A rover's suspension arms turn on one fixed axle that crosses its body. This part holds the axle where it passes through a body wall. We need 2 a year.

Datum: the wall's inner face, outboard positive.
- The wall is 2 mm aluminium sheet with a 32.3 mm hole. Round it are four 5.5 mm holes on a 46 mm circle, for M5 screws from outside.
- The axle is 19.85 mm in diameter and must not turn or slide.
- The arm's plastic bush has a flange 29 mm across, whose inboard face lies at +6.0. The part is its thrust face and leaves 0.4 mm of play.

Loads: 1,700 N across the axle when a wheel lands hard, and 300 N of side thrust from the arm. The wheel's middle is at +179. A second part like this one holds the axle at the far wall, whose inner face is 286 mm away. The bush runs dry, in sand. Inside the body there is 40 mm of free depth.

A 2 mm wall cannot hold an axle by itself, so the part doubles it from inside with a flange 60 mm across and 8 mm thick. Four M5 threads in the flange take the wall's screws, so no nuts are needed inside.

A 32 mm nose passes through the wall and ends at +5.6, which leaves the 0.4 mm of play. It is wider than the bush's 29 mm flange, so the whole flange bears on it.

Inboard, a 34 mm hub lengthens the 20 mm bore to 27.6 mm. The wheel stands 187 mm outboard of the bore's middle, and the two bores' middles are 270 mm apart, so this bore takes 1,700 × (187 + 270) / 270 = 2,880 N. The mean pressure is then 2,880 / (20 × 27.6) = 5.2 MPa. The axle bends, so the bore's ends take more: if the flange held it rigidly, 6 × 1,700 × 187 / (20 × 27.6²) = 125 MPa on top, and 6061-T6 yields at about 276 MPa. The same bend tilts the flange and strains the 2 mm wall round it. That is not worked out here, so hold the body down, press up on one arm's two wheels with 850 N each, and check the wall for a lasting dent before the rover is driven. One wheel alone would swing the arm. The hub's 7 mm wall holds a radial M6 thread at -15, where a set screw locks the axle.

Apart from its holes it is round about one axis, so it is turned from 6061. Bore, nose and seat are cut in one chucking and so run true.

The part in FreeCAD (millimetres):

```python
"""Axle flange. It doubles the wall from inside; its nose is the arm's thrust face"""

import math
import FreeCAD as App
import Part
from FreeCAD import Vector

LEAD_IN = 0.5
END_FLOAT = 0.4
AXLE_D = 20
BUSH_FLANGE = (29, 2)
SLEEVE_D = 32
SLEEVE_PCD = 46
SLEEVE_Y = 151
BOX_HALF = 145
WALL_T = 2
INSIDE = BOX_HALF - WALL_T
Y = Vector(0, 1, 0)
Z = Vector(0, 0, 1)


def polar(radius, angle):
    return radius * math.cos(math.radians(angle)), radius * math.sin(math.radians(angle))


def ring(circle, count=4, start=45):
    return [polar(circle / 2, start + k * 360 / count) for k in range(count)]


def half_section(*corners):
    """A face to revolve, through corners (diameter, z), or (diameter, z, chamfer)."""
    ends = [Vector(c[0] / 2, 0, c[1]) for c in corners]
    points = []
    for i, corner in enumerate(corners):
        if len(corner) > 2:
            for neighbour in (ends[i - 1], ends[(i + 1) % len(ends)]):
                points.append(ends[i] + (neighbour - ends[i]).normalize() * corner[2])
        else:
            points.append(ends[i])
    return Part.Face(Part.makePolygon(points + points[:1]))


def drill(mouths, d, depth, way=Z):
    """Cylinders to cut, from their mouths down against the way they face."""
    return [Part.makeCylinder(d / 2, depth, Vector(*mouth), -way) for mouth in mouths]


nose, flange_d = SLEEVE_Y - BUSH_FLANGE[1] - END_FLOAT - INSIDE, SLEEVE_PCD + 14
section = half_section((AXLE_D, -22, LEAD_IN), (34, -22, LEAD_IN), (34, -8), (flange_d, -8, LEAD_IN), (flange_d, 0, LEAD_IN), (SLEEVE_D, 0),
                       (SLEEVE_D, nose, LEAD_IN), (AXLE_D, nose, LEAD_IN))
flange = section.revolve(Vector(0, 0, 0), Z, 360)
flange = flange.cut(drill(ring(SLEEVE_PCD), 5, 8) + drill([(0, 17, -15)], 6, 17, Y))

result = flange.removeSplitter()
Part.show(result)
```
